The rotor of a hybrid stepper motor has eight iron cores on one shaft, each 12.5 mm long, in pairs with an axially magnetised ring of 46 × 22.2 mm between them. This sheet makes up all of a core except its last layer, which has holes where this one needs them.

- Shaft seat 22 h6, with a keyway 4.04 wide and 1.6 deep.
- Stator bore 50.2 mm, teeth on a 7.2° pitch; air gap 0.1 mm.
- The two cores of a pair must stand half a tooth pitch apart.
- 1.5 N m a core, up to 1,800 rpm.
- Cores are handled as solid blocks before they reach the shaft.
- 3.84 million sheets a year.

The sheet is stamped from 0.5 mm electrical steel, 24 to a core with the end sheet on top. Fifty teeth match the 7.2° pitch. They are 1.14 mm wide at the rim, between round-rooted gaps.

A 4 mm tab in the bore drops into the shaft's keyway and sets the angle. The teeth lie 1.8° off the tab, a quarter pitch, so a core turned over ends up 3.6° away from one that isn't. One die therefore makes both cores of a pair.

Four half-sheared pegs, 2 mm across and 0.25 mm high at 17 mm radius, press into the pits of the next sheet and make the core a block as it leaves the die. The bore is 22.04 mm, which slides on the seat and leaves a film for epoxy; at 1.5 N m that sees only 0.16 MPa. The rim is punched 0.05 mm large on the radius and ground on the shaft to 50 h6, since the air gap is too small for stacked sheets as punched.

The part in build123d (millimetres):

```python
"""Rotor lamination. Each peg is pressed into the pit of the next sheet."""

from math import cos, radians, sin, tan
from build123d import *

SHEET = 0.5
ROTOR_D = 50
ROTOR_GAP_W = 2
FLANK = 22
ROOT_R = 0.65
ROTOR_TEETH = 50
CORE_SEAT_D = 22
CORE_PLAY = 0.04
CORE_BORE = CORE_SEAT_D + CORE_PLAY
TAB_W = 4
TAB_TIP = 9.7
TAB_R = 0.3
TOOTH_SHIFT = 90 / ROTOR_TEETH  # the teeth lie a quarter pitch off the tab, so a core that is turned over is offset by half a tooth
INTERLOCKS, INTERLOCK_R, INTERLOCK_D, INTERLOCK_H = 4, 17, 2, 0.25  # half-sheared pegs lock the sheets into a core
BASE = (Align.CENTER, Align.CENTER, Align.MIN)


def turned(point, angle):
    """A point of the plane, turned about the axis."""
    c, s = cos(radians(angle)), sin(radians(angle))
    return (point[0] * c - point[1] * s, point[0] * s + point[1] * c, *point[2:])


ROTOR_GAPS = [TOOTH_SHIFT + 360 / ROTOR_TEETH * k for k in range(ROTOR_TEETH)]
INTERLOCK_PLACES = [turned((INTERLOCK_R, 0), 360 / INTERLOCKS * (k + 0.5)) for k in range(INTERLOCKS)]


def corner_polygon(corners):
    """A sketch through corners (x, y, radius)."""
    with BuildSketch() as sketch:
        Polygon(*[c[:2] for c in corners], align=None)
        for radius in {c[2] for c in corners} - {0}:
            fillet([sketch.vertices().sort_by_distance(c[:2])[0] for c in corners if c[2] == radius], radius)
    return sketch.sketch


def gap_corners(radius, width, way, over=0.8):
    """The round-rooted vee between two teeth; way is +1 in a bore, -1 on a rim."""
    half = width / 2 + over * tan(radians(FLANK))
    return [(radius - way * over, -way * half, 0), (radius + way * width / 2 / tan(radians(FLANK)), 0, ROOT_R), (radius - way * over, way * half, 0)]


def rectangle(x0, x1, y0, y1, radius):
    return corner_polygon([(x0, y0, radius), (x1, y0, radius), (x1, y1, radius), (x0, y1, radius)])


def rotor_sheet():
    """The toothed disc, with its tab toward -x."""
    gap = corner_polygon(gap_corners(ROTOR_D / 2, ROTOR_GAP_W, -1))
    tab = rectangle(-CORE_BORE, -TAB_TIP, -TAB_W / 2, TAB_W / 2, TAB_R)
    with BuildPart() as sheet:
        with BuildSketch():
            Circle(ROTOR_D / 2)
            Circle(CORE_BORE / 2, mode=Mode.SUBTRACT)
            add(tab)
            with Locations(*[Rot(Z=a) for a in ROTOR_GAPS]):
                add(gap, mode=Mode.SUBTRACT)
        extrude(amount=SHEET)
    return sheet.part


with BuildPart() as sheet:
    add(rotor_sheet())
    with Locations(*INTERLOCK_PLACES):
        Cylinder(INTERLOCK_D / 2, SHEET + INTERLOCK_H, align=BASE)
        Cylinder(INTERLOCK_D / 2, INTERLOCK_H, align=BASE, mode=Mode.SUBTRACT)

result = sheet.part
```
